- Holds 25 wafers in a pod's cassette and swings clear when the pod opens.
- Datum: door underside z = 0, wafer axis x = y = 0.
- Wafers: 200 diameter, 6.35 pitch, z 45 to 198, pushed from +y with 2 to 5 N in all, at their edges only.
- Two links end in 4 mm rods, free over x ±12.7; shut, they lie at (y, z) = (111.1, 80.6) and (109.6, 170.6). Open, they have moved 6.8 back and 9.7 down.
- Wheel axle: 4 diameter, 19 long, at (115.5, 25.7); tyres at x = ±5, 2.8 wide.
- Stops: a fixed tab, |x| < 6, y 113.5 to 116, underside z = 206.2; and the dome's wall, near y = 128.
- The pod comes down over wafers that may stand out 5 mm.
- Charge drains through the wheel. Clean gas, no grease.
- 8,000 a year.

Only edges may be touched, and gently, although wafers and pivots all have play. So the contact is sprung. Two upright bars with noses of 1.2 mm radius each hang on four arms, 0.9 thick and 3.2 high. The noses are moulded 1.1 inside the wafers' edges; at an estimated 3.7 N/mm for all eight arms that gives 4 N, less whatever play takes up.

Between the bars is a 2.5 plate, 44 wide. It is the hard stop, 1.3 behind the wafers, or 2.4 at its windows.

Open, the noses clear a wafer that stands out 5.6 mm. Lower ends swept back by 4.5 ride over one that stands out further.

Conductive PEEK suits thin springs and drains charge. Moulded jaws clip on the rods, two to each link and four on the axle, so no fasteners are needed. A finger at the top meets the tab, and a pin on the back meets the dome's wall. The mould parts along the back and, at the noses, down their outer flanks, 2 mm from where they touch the wafers.

CAD program (build123d, mm):

```python
"""Wafer retainer. Drawn as moulded: with wafers in the cassette, the arms bend back by BAR_SET."""

from math import cos, hypot, radians, sin, tan
from build123d import *

WALL = 2.5
DRAFT = 1
LEAST_DRAFT = 0.6
LEAN = tan(radians(DRAFT))
DECK_Z = 20.7
DOME_D = 265
DOME_WALL = 3.5
SHELF_Z = 21.5
WAFER_D = 200
ROD_D, ROD_PLAY, LINK_L, LINK_SHUT, LINK_OPEN, LINK_Z = 4, 0.2, 14, 10, 60, (83, 173)
PIVOT_D = 3
KEEPER = 1.4
FRAME_Y = 113.5
RETAINER_Y, RETAINER_W, RETAINER_Z, RETAINER_TOP, WINDOW_W = 101.3, 44, 39, 205, 30
BAR_X, ARM_Z, ARM_H, WINDOW_Z, CLIP_X, CLIP_W, STOP_Z = (29, 37.5), (48, 101, 154, 203.4), 3.2, 128, 10, 5, 74
ARM_T, BAR_T, NOSE_R, BAR_SET = 0.9, 1.6, 1.2, 1.1
SWEEP, SWEEP_Z = 4.5, (33, 43)  # the bars' tips and the foot are swept back, to ride over a wafer that stands out
WHEEL_D = 10
WHEEL_X = 5
WHEEL_Y = 115.5
WHEEL_Z = DECK_Z + WHEEL_D / 2
BASE = (Align.CENTER, Align.CENTER, Align.MIN)
TOP = (Align.CENTER, Align.CENTER, Align.MAX)


def facing(y):
    """The plane at y, with x across and z up; its normal points to -y."""
    return Plane.XZ.offset(-y)


def both(*points):
    """The points and their mirror images across x = 0."""
    return [(side * x, *rest) for x, *rest in points for side in (-1, 1)]


def mirrored(half):
    """A symmetric outline from its right half."""
    return [*half, *((-x, y) for x, y in reversed(half) if x)]


def wall_y(z):
    """The inside of the dome's end walls at a height."""
    return DOME_D / 2 - DOME_WALL - (z - SHELF_Z) * LEAN


def link_end(z, angle):
    """(y, z) of the free rod of the link that hangs from the wall at height z."""
    return wall_y(z) - KEEPER - (PIVOT_D + ROD_PLAY) / 2 - LINK_L * cos(radians(angle)), z - LINK_L * sin(radians(angle))


def retainer_clips():
    """(x, y, z, width, y of the root) of each clip: two for each link and four for the wheel."""
    back = RETAINER_Y + WALL
    feet = both((WHEEL_X - 2.7, WHEEL_Y, WHEEL_Z, 2, back + SWEEP), (WHEEL_X + 3, WHEEL_Y, WHEEL_Z, 2.6, back + SWEEP))
    return feet + both(*((CLIP_X, *link_end(z, LINK_SHUT), CLIP_W, back) for z in LINK_Z))


def clip_room(length):
    """Between a clip's two long jaws, about a rod that lies length from their root: the barbs are square, and a post in the middle seats the rod."""
    gap, depth = ROD_D + ROD_PLAY, length - 0.3
    with BuildSketch() as room:
        with Locations((1.4, 0)):
            Rectangle(depth + 1.4, gap, align=(Align.MAX, Align.CENTER))
        with Locations((-gap / 2, 0)):
            Rectangle(depth, 1.2, align=(Align.MAX, Align.CENTER), mode=Mode.SUBTRACT)
    return room.sketch


def retainer_line():
    """In plan, the right half: the plate's back edge, the bar's back edge where the arm joins it, and the centre of the bar's nose."""
    def on_circle(x, r):
        return (r * r - x * x) ** 0.5

    heel, nose = BAR_X[0], BAR_X[1] - NOSE_R
    return (RETAINER_W / 2, RETAINER_Y + WALL), (heel, on_circle(heel, WAFER_D / 2 + 0.6) + BAR_T), (nose, on_circle(nose, WAFER_D / 2 - BAR_SET + NOSE_R))


def swept(plan, bottom, top):
    """A section in plan, drawn up from bottom to top; its lower end lies further back."""
    return loft([Pos(0, y, z) * plan for y, z in ((SWEEP, bottom), (SWEEP, SWEEP_Z[0]), (0, SWEEP_Z[1]), (0, top))], ruled=True, mode=Mode.PRIVATE)


back, pivots = RETAINER_Y + WALL, [link_end(z, LINK_SHUT)[1] for z in LINK_Z]
(x0, y0), (x1, y1), (x2, y2) = retainer_line()
arm = ARM_T * hypot(x1 - x0, y1 - y0) / (x1 - x0)
with BuildSketch() as plan:
    Polygon(*mirrored([(x0, RETAINER_Y), (x0, y0 - arm), (x1, y1 - arm), (x1, y1 - BAR_T), (x2, y2 - BAR_T / 2), (x2, y2 + BAR_T / 2), (x1, y1), (x0, y0)]), align=None)
    with Locations(both((x2, y2))):
        Circle(NOSE_R)
with BuildPart() as retainer:
    add(swept(plan.face(), DECK_Z, RETAINER_TOP))
    # Windowed plate, four spring arms a side, two wafer bars and the foot
    with BuildSketch(facing(back)):
        with Locations((0, RETAINER_Z)):
            Rectangle(RETAINER_W, RETAINER_TOP - RETAINER_Z, align=BASE[1:])
        with Locations([(0, z) for z in ARM_Z]):
            Rectangle(2 * x1, ARM_H)
        for side in (-1, 1):
            Polygon(*[(side * x, z) for x, z in ((x1, SWEEP_Z[0]), (BAR_X[1] + 1, 41), (BAR_X[1] + 1, RETAINER_TOP), (x1, RETAINER_TOP))][::side], align=None)
        with Locations((0, WINDOW_Z)):
            RectangleRounded(WINDOW_W, 44, 3, mode=Mode.SUBTRACT)
        with Locations([(0, z + 4) for z in pivots]):
            RectangleRounded(WINDOW_W, 22, 1, mode=Mode.SUBTRACT)
        with Locations(both((12, 57))):
            RectangleRounded(5.5, 10, 1, mode=Mode.SUBTRACT)
        with Locations(both((3.5, 63))):
            Rectangle(2.6, 22, mode=Mode.SUBTRACT)
        with Locations((0, STOP_Z)):
            Circle(2.2)
        for x, _, z, w, _ in retainer_clips():
            with Locations((x, z + 3.25 if z > RETAINER_Z else RETAINER_Z)):
                Rectangle(w, 11 if z > RETAINER_Z else RETAINER_Z - z + 3.25, align=TOP[1:])
    extrude(amount=15, both=True, mode=Mode.INTERSECT)
    for x, y, z, w, root in retainer_clips():
        with BuildSketch(facing(root)), Locations((x, z)):
            Rectangle(w, ROD_D + 2.5)
        extrude(amount=root - y - 3, taper=DRAFT)
        with BuildSketch(Plane.YZ.offset(x)), Locations((y, z)):
            add(clip_room(y - root))
            Polygon((0, -1.35), (4, -2.15), (4, 2.15), (0, 1.35), align=None)
        extrude(amount=w / 2, both=True, mode=Mode.SUBTRACT)
    # The pin that meets the dome's wall when the retainer hangs free
    (shut, z0), (hung, z1) = (link_end(LINK_Z[0], a) for a in (LINK_SHUT, LINK_OPEN))
    with Locations(facing(back) * Pos(0, STOP_Z)):
        Cone(1.4, 1.8, wall_y(STOP_Z + 1.4 + z1 - z0) - (hung - shut) - back, align=TOP)
    # The finger under the frame's tab
    with BuildSketch(facing(back)), Locations((0, RETAINER_TOP)):
        Rectangle(10, WALL, align=TOP[1:])
    extrude(amount=back - FRAME_Y - 3, taper=LEAST_DRAFT)

result = retainer.part
```
